- Moving upright of a stick handler: it rides on a horizontal guide and carries a vertical one. 300 a year.
- Origin: centre of the horizontal carriage's top face; x along its travel, y to the rear, z up, mm.
- Carriage: four M3 threads on a 25 square.
- Vertical rail: 15 wide, 374 long, from z 14; its back at y -32, its axis at x -42; M3 screws at z 34, 154, 234, 314, 354.
- Lift motor's shelf: joined on in front, x -136 to -76, z 63 to 66.
- Drive-nut tab: joined on at x 10 to 13, y 29 to 85, standing on z 3.
- M4 sensor facing forward at x -20, z 51.
- A floor above begins at z 399.
- Load: a jammed lift can press down with up to 280 N, 106 in front of the rail's back. Keep the moving mass low.

The part joins a level face to an upright one, so it is one L of 3 mm DC01, laser-cut, bent once and zinc-plated after its gussets, shelf and tab are welded on. Sheet of 3 mm also takes the M3 and M4 threads directly.

The foot runs from y -32 to 92, far enough to carry the tab. It and the lower upright are 158 mm wide, from x -138 to 20, to reach under both shelf and tab. The upright ends at z 391, 8 mm below the floor.

Above z 83 only the rail needs support, so the sides taper to 50 mm at the top. That removes about 0.39 kg from what the drive must move.

A jam bends the fold with 280 x 106 = 29.7 N m. Its section modulus is 158 x 3² / 6 = 237 mm³, so the stress is 125 MPa, which DC01 bears. It is higher round the four carriage screws, where the load gathers. The carriage is 58 x 32, and only 49 mm of the foot's width lies on it. At its front edge the jam bends the foot with 280 x 122 = 34.2 N m; on the 49 x 3² / 6 = 73.5 mm³ of a bare foot that would be about 465 MPa, and DC01 can yield from 140.

A bare foot would be too weak at the carriage, by a factor of about three. So two gussets of 3 mm sheet are welded to upright and foot at x -24 to -21 and 17 to 20, 40 mm high at the upright, where they end 4 mm under the sensor's nut, and sloping down to the foot at y 25. Their corners are clipped to clear the bend, and their welds are stitches that keep clear of the carriage screws' heads. They are 30 mm high at the carriage's edge, where each has 3 x 30² / 6 = 450 mm³. The rail, at x -42, lies outside the pair, so the left one may have to bear nearly the whole jam; that is 76 MPa, which DC01 bears. The two add 0.05 kg. The column with its gussets is to be tested with a blocked stick.

CAD program (CadQuery, mm):

```python
"""Column. The brief's origin lies at x 482, y 378, z 89 here; the axes run the same way."""

import cadquery as cq

CLEAR = {3: 3.4, 4: 4.5, 5: 5.5, 6: 6.6, 8: 9}  # clearance holes; a hole at a screw's own size is tapped

PAN_Z = 73
FLOOR = 490
PLATE_T = 3
FEED_X = 440
PICK_Z = 140
CAR_L = 58
CAR_H = 16
CAR_HOLES = 25
END_STOP = 8
CAR_DX, TRAVERSE_Y, COLUMN_Y = 42, 378, 346
LIFT_START, LIFT_HOLES = PICK_Z - CAR_L / 2 - END_STOP, [20, 140, 220, 300, 340]
SLED_Z = PAN_Z + CAR_H
TRAVERSE_SENSOR = (456, 112)
LIFT_SCREW = (FEED_X - 64, 297)
SHELF_Z = 152
LIFT_SENSOR = (FEED_X + 22, PICK_Z)
COLUMN_X, COLUMN_TOP = (LIFT_SCREW[0] - 32, FEED_X + CAR_DX + 20), FLOOR - 10
GUSSET_X, GUSSET_END = (FEED_X + CAR_DX - 24, COLUMN_X[1] - PLATE_T), TRAVERSE_Y + 25  # welded in; they lead a jam from the upright to the carriage
GUSSET_H, GUSSET_CLIP = 40, 5  # under the sensor's nut; clear of the bend

y, z = COLUMN_Y + PLATE_T, SLED_Z + PLATE_T
foot_end = TRAVERSE_SENSOR[0] + 14
middle = sum(COLUMN_X) / 2

# The bent sheet
column = (
    cq.Workplane("YZ", origin=(COLUMN_X[0], 0, 0))
    .polyline([(COLUMN_Y, COLUMN_TOP), (COLUMN_Y, SLED_Z), (foot_end, SLED_Z), (foot_end, z), (y, z), (y, COLUMN_TOP)])
    .close()
    .extrude(COLUMN_X[1] - COLUMN_X[0])
    .edges("|X").edges(cq.selectors.NearestToPointSelector((middle, COLUMN_Y, SLED_Z)))
    .fillet(2 * PLATE_T)
    .edges("|X").edges(cq.selectors.NearestToPointSelector((middle, y, z)))
    .fillet(PLATE_T)
)

# Gussets
for x in GUSSET_X:
    column = column.union(
        cq.Workplane("YZ", origin=(x, 0, 0))
        .polyline([(y + GUSSET_CLIP, z), (GUSSET_END, z), (y, z + GUSSET_H), (y, z + GUSSET_CLIP)])
        .close()
        .extrude(PLATE_T)
    )

# The upright narrows towards the top
upright = cq.Workplane("XZ", origin=(0, COLUMN_Y, 0))
for x, inward in zip(COLUMN_X, (FEED_X - 25, FEED_X + 25)):
    column = column.cut(
        upright.polyline([(x, SHELF_Z + 20), (inward, COLUMN_TOP), (x, COLUMN_TOP)]).close().extrude(-PLATE_T)
    )

# Holes for the carriage, the lift's rail and its sensor
carriage_holes = (
    cq.Workplane("XY", origin=(FEED_X + CAR_DX, TRAVERSE_Y, SLED_Z))
    .rarray(CAR_HOLES, CAR_HOLES, 2, 2)
    .circle(CLEAR[3] / 2)
    .extrude(PLATE_T)
)
rail_holes = (
    cq.Workplane("XZ", origin=(0, COLUMN_Y, 0))
    .pushPoints([(FEED_X, LIFT_START + s) for s in LIFT_HOLES])
    .circle(3 / 2)
    .extrude(-PLATE_T)
)
sensor_hole = (
    cq.Workplane("XZ", origin=(0, COLUMN_Y, 0))
    .pushPoints([LIFT_SENSOR])
    .circle(4 / 2)
    .extrude(-PLATE_T)
)

result = column.cut(carriage_holes).cut(rail_holes).cut(sensor_hole)
```
